This is the handle of a T-shaped chuck key, gripped at both ends.
- It is held in a 7.98 mm cross hole through a 16 mm round shank, centred, and must not slide or fall out.
- The operator puts 14 N m on the key with two hands, and no hand should need more than about 110 N.
- Under abuse it should bend visibly, not snap.
- Bare hands, oil and coolant.
- 3,000 a year.

A bar of 150 mm leaves 67 mm outside the shank on each side. A hand is about 85 mm broad and covers all of that, so its push centres near the middle: the hands are 83 mm apart, and 14 N m asks 169 N of each. That misses the limit of 110 N by over half. So the bar is 215 mm long: hands on the outer 85 mm are 130 mm apart and need 108 N each. Check that it swings clear of the headstock: its ends pass 86 mm behind the chuck's mounting face, about 125 mm out from the spindle's axis.

The bending is greatest where the bar leaves the shank, 57 mm from the middle of the hand: 108 × 57/50.3 = 122 MPa in an 8 mm bar. Mild steel S235 carries that and starts to yield at about 207 N a hand, or 27 N m. It is left soft on purpose: it then bends, where a hardened bar could break in the hand.

Bright 8 mm rod, annealed after drawing, needs no turning along its length. It is 0.02 mm larger than the hole, knurled at the middle, and pressed in. Both ends get a 0.7 mm chamfer on the lathe, which spares the palms and starts the bar in the hole. It is blackened.

The model, in build123d:

```python
"""Key bar."""

from build123d import *

EDGE = 0.7
BAR_D = 8
BAR_L = 215  # hands on the outer 85 mm are 130 mm apart

with BuildPart() as bar:
    Cylinder(BAR_D / 2, BAR_L)
    chamfer(bar.edges().filter_by(GeomType.CIRCLE), EDGE)

result = bar.part
```
